- One of two side members that hang an upright actuator on the corner of a frame.
- Datum: the actuator's axis at the top of its sole plate; x points away from the frame, y to this part's side.
- Actuator: 60 mm square, so its side is at y 30.
- Sole: 5 mm steel plate from x -35 to 31.5, reaching to y 41. It may be slotted for this part.
- Frame beam: its outer face is upright, from z 22 to 108. The plane of that face passes through x -41.3, y 30 and runs back and outward at 45°; the beam itself begins 4.6 mm along it.
- The beam takes M8 screws 26.4 mm along that face from the same point, at z 46 and z 89, driven from outside.
- Load on this part: 721 N upward, 2,150 N at peak, and 160 N sideways, acting 176 mm below the datum.
- Indoors, constant shaking; 1,200 a year.

One laser-cut blank with one 45° bend reaches from the sole to the beam. Steel of 5 mm welds well to the sole and needs no tooling.

The plate stands at y 31, 1 mm clear of the actuator. That leaves no room for a weld inside, so the fillet runs along the outside. A tab, 28 mm long and 3 mm deep, locates the cheek in the sole and is plug welded from below.

Under the beam the plate narrows to 49 mm. There the side load bends it with 160 N × 186 mm = 30 N·m, or 15 MPa. The foot also twists this throat, so its corner has a 12 mm radius, which ends about 1 mm before the bend. A toe 5 mm high carries the weld on to the sole's rear edge.

The flange is 43 mm long and as tall as the beam, with two 9 mm holes and a round waist between them.

The part in build123d (millimetres):

```python
"""Left cheek."""

import math
from build123d import *

UNDER = (Align.CENTER, Align.CENTER, Align.MAX)
CLEAR = {3: 3.4, 4: 4.5, 5: 5.5, 6: 6.6, 8: 9}
TRACK = 700
FRAME_X = TRACK / 2 - 8
BEAM_H = 86
BEAM_Z = 22
BEAM_TOP = BEAM_Z + BEAM_H
OUTER_SLOT = 24
HIDDEN_SLOT = 67
CHEEK_T = 5
CHEEK_GAP = 31
SOLE_BACK = 35
TAB_L = 28
TAB_H = 3
FLANGE_L, FLANGE_SCREW = 43, 25
CHEEK_NECK, CHEEK_THROAT, CHEEK_TOE, TOE_R = 25, 12, 5, 4  # the wide throat ends short of the bend, and a toe below it carries the weld to the sole's end
CHEEK_BEND = CHEEK_GAP + (TRACK / 2 - FRAME_X) * math.sqrt(2)


def folded_section(points, t, plane, radius=None):
    """A sheet's section: points follow one face, and the metal lies to their left. Bends have one thickness of inside radius, if none is given."""
    radius = radius or t
    face = [Vector(p) for p in points]
    ways = [(b - a).normalized() for a, b in zip(face, face[1:])]
    lefts = [Vector(-w.Y, w.X) for w in ways]
    back = [p + (a + b) * (t / (1 + a.dot(b))) for p, a, b in zip(face, lefts[:1] + lefts, lefts + lefts[-1:])]
    with BuildSketch(plane) as sketch:
        with BuildLine():
            Polyline(face + back[::-1], close=True)
        make_face()
        for k, (a, b) in enumerate(zip(ways, ways[1:]), 1):
            inner, outer = (back[k], face[k]) if a.cross(b).Z > 0 else (face[k], back[k])
            fillet(sketch.vertices().sort_by_distance(inner)[0], radius)
            fillet(sketch.vertices().sort_by_distance(outer)[0], radius + t)
    return sketch.sketch


def outline(points, plane, radius=0, sharp=()):
    """A polygon whose corners are rounded, but for those numbered in sharp."""
    with BuildSketch(plane) as sketch:
        with BuildLine():
            Polyline(points, close=True)
        make_face()
        if radius:
            fillet([sketch.vertices().sort_by_distance(Vector(p))[0] for k, p in enumerate(points) if k not in sharp], radius)
    return sketch.sketch


def flange_plane(side):
    """The face of a cheek's flange that lies on the beam: origin at the bend, x along the flange, z toward the screw heads."""
    return Plane((-CHEEK_BEND, side * CHEEK_GAP, 0), x_dir=(-1, side, 0), z_dir=(1, side, 0))


end = (-CHEEK_BEND - FLANGE_L / math.sqrt(2), CHEEK_GAP + FLANGE_L / math.sqrt(2))
waist, flange = BEAM_Z + (OUTER_SLOT + HIDDEN_SLOT) / 2, flange_plane(1)
with BuildPart() as part:
    extrude(folded_section([end, (-CHEEK_BEND, CHEEK_GAP), (24, CHEEK_GAP)], CHEEK_T, Plane.XY), BEAM_TOP, dir=(0, 0, 1))
    side = [(24, 0), (24, 40), (2, BEAM_TOP), (-90, BEAM_TOP), (-90, BEAM_Z), (-CHEEK_NECK, BEAM_Z), (-CHEEK_NECK, CHEEK_TOE), (-SOLE_BACK, CHEEK_TOE), (-SOLE_BACK, 0)]
    with BuildSketch(Plane.XZ):
        add(outline(side, Plane.XY, 10, sharp=(0, 3, 4, 5, 6, 7, 8)))
    extrude(amount=100, both=True, mode=Mode.INTERSECT)
    for z, radius in ((BEAM_Z, CHEEK_THROAT), (CHEEK_TOE, TOE_R)):
        fillet(part.edges().filter_by(Axis.Y).sort_by_distance((-CHEEK_NECK, CHEEK_GAP, z))[0], radius)
    with Locations((0, CHEEK_GAP + CHEEK_T / 2)):
        Box(TAB_L, CHEEK_T, TAB_H, align=UNDER)
    with BuildSketch(flange):
        with Locations([(FLANGE_SCREW, BEAM_Z + z) for z in (OUTER_SLOT, HIDDEN_SLOT)]):
            Circle(CLEAR[8] / 2)
        with Locations((FLANGE_L + 3, waist)):
            Circle(13)
        with Locations((FLANGE_L, BEAM_Z), (FLANGE_L, BEAM_TOP)):
            Rectangle(10, 10, rotation=45)
    extrude(amount=CHEEK_T + 1, both=True, mode=Mode.SUBTRACT)

result = part.part
```
